This part joins the fixed end of a drag chain to a 100 mm square post on top of a manipulator's column. Measured from the post's top edge, the chain's end bracket is centred 170 mm up; it is 176 mm high and 70 mm long. Four M8 × 25 screws hold it, at ±15 mm along the chain and ±45 mm in height. They pass first through the bracket's 10 mm plate and a 6 mm sheet that carries the hose unions. Below its top edge the post offers a flat face for the joint, 80 mm wide between corners rounded to 10 mm. The chain is about 1.9 m long, holds four hoses and three cables, and moves with every swing. Yearly need: three.

A plain flat bar does this, standing against the post and rising behind the bracket.

It is 100 mm wide, like the post, and covers the bracket's 70 mm length with 15 mm to spare on each side. It starts 70 mm below the post's top, for welds down both edges, in the grooves over the post's round corners, and ends level with the bracket's top, 258 mm above the post. That makes it 328 mm long. The two upper corners are rounded to 10 mm.

The screws settle the thickness. Of their 25 mm, 16 are used up by bracket and sheet, and 9 remain for thread, so 10 mm plate takes them all without nuts behind it.

The blank is cut from S355 plate, and its four holes are made in a jig and threaded M8.

CAD program (CadQuery, mm):

```python
"""Column upstand, drawn flat: x runs along the chain, y up from the bar's lower end, so the post's top edge is at y = 70.

UPSTAND_Z and LINE_Z are levels on the whole machine: of the bar's lower end, and of the chain's middle.
"""

import cadquery as cq

SIDES = (-1, 1)
LEVEL_CHAIN_WIDE, LEVEL_CHAIN_SCREW = 176, 45
CHAIN_SCREW, LINE_Z = 15, 4370
UPSTAND = (100, 10)
UPSTAND_Z = 4130
chain_screws = [(a * CHAIN_SCREW, b * LEVEL_CHAIN_SCREW) for a in SIDES for b in SIDES]  # from the middle of an end bracket: along, across
UPSTAND_TOP = LINE_Z + LEVEL_CHAIN_WIDE / 2

foot = UPSTAND_Z

top = UPSTAND_TOP - foot
result = (
    cq.Workplane("XY")
    .box(UPSTAND[0], top, UPSTAND[1], centered=(True, False, False))
    .edges("|Z and >Y")
    .fillet(10)
    .faces(">Z")
    .workplane(origin=(0, LINE_Z - foot, 0))
    .pushPoints(chain_screws)
    .hole(8)
)
```
